Laser scanners on a vehicle's sides look along its faces. Each one's head sticks out and needs a guard against knocks that doesn't block its view. Dimensions are from the front of the scanner's mounting plate and from the scanner's axis.

- The head is 86 across at most, and ends 82 out.
- The beam sweeps 270° in a plane 62 out. The blind quarter is centred on the side where the guard is fixed.
- The plate is 4 thick, with two 4.5 holes, 20 apart on a line 63 from the axis.
- A body panel's outer face lies 20 out. It goes on after the guard, and its opening leaves a way 60 wide past those holes, out to 82 from the axis.
- Behind the panel, a frame rail stands from the plate to 18 out. Its straight edge passes 60 from the axis, and is nearest at 50° from the guard's middle: to the left on half the scanners, to the right on the rest.
- Stay within 120 of the plate and 90 of the axis.

Forty-eight a year, black, for a cleanroom.

The guard must hang in front of the scanner from one side only. I make it a cup on a stay, in one piece. The stay changes section on its way up, which suits printing in PA12 powder; 48 a year would not pay for a mould. Raw prints shed powder, so they are blasted, dyed black and vapour-smoothed.

**Cup:** 88 inside, so 1 mm round the head, with a 3 mm wall. Its rim is 71 out, 9 beyond the scan plane. The roof starts at 84, 2 clear of the head, and ends at 96.

**Stay:** it passes the rail, 2.9 clear, and the panel as a foot of 14 x 36. Only 1 mm beyond the panel does it start to widen, to 32 x 58, for stiffness; the panel's opening still passes over that, 1 clear at each side and 2 at the end. It then leans in to the cup. In the scan plane it covers about 32° to each side of its middle, within the blind 45°.

**Fixing:** two 3.2 holes, 12 deep, take 4.2 tapping screws through the plate.

The model, in CadQuery:

```python
"""Scanner hood. A guard over the optics, on a stay that stands in the scanner's blind quarter, toward +x."""

import cadquery as cq

RAIL_DEPTH = 20
SCANNER_D = 102
HOOD_END = 76
CURTAIN_PLANE, CURTAIN_CLEAR = 42, 9  # the scan plane lies so far outside the panel's face, and the hood's rim so far beyond that plane


def window(us, vs, r, z):
    """A rounded rectangle at height z."""
    return (
        cq.Sketch()
        .rect(us[1] - us[0], vs[1] - vs[0])
        .vertices()
        .fillet(r)
        .moved(cq.Location((sum(us) / 2, sum(vs) / 2, z)))
    )


SCANNER_R = SCANNER_D / 2
HOOD_HOLES = [(63, -10), (63, 10)]

top, rim = HOOD_END + RAIL_DEPTH, RAIL_DEPTH + CURTAIN_PLANE + CURTAIN_CLEAR

# half section of (radius, z), chamfers included
hood = (
    cq.Workplane("XZ")
    .polyline(
        [
            (44, rim),
            (46, rim),
            (47, rim + 1),
            (47, top - 12),
            (SCANNER_R, top - 9),
            (SCANNER_R, top - 1.5),
            (SCANNER_R - 1.5, top),
            (21, top),
            (20, top - 1),
            (20, top - 6),
            (0, top - 6),
            (0, top - 12),
            (44, top - 12),
        ]
    )
    .close()
    .revolve(360, (0, 0, 0), (0, 1, 0))
)

stay = (
    cq.Workplane("XY")
    .placeSketch(
        *[
            window((near, far), (-half, half), 4, z)
            for z, near, far, half in (
                (0, 56, 70, 18),
                (RAIL_DEPTH + 1, 56, 70, 18),
                (RAIL_DEPTH + 5, 48, 80, 29),
                (top - 14, 34, 50, 24),
            )
        ]
    )
    .loft(ruled=True)
)

bore = cq.Workplane("XY").circle(88 / 2).extrude(top - 12)
holes = cq.Workplane("XY").pushPoints(HOOD_HOLES).circle(3.2 / 2).extrude(12)

result = hood.union(stay).cut(bore).cut(holes)
```
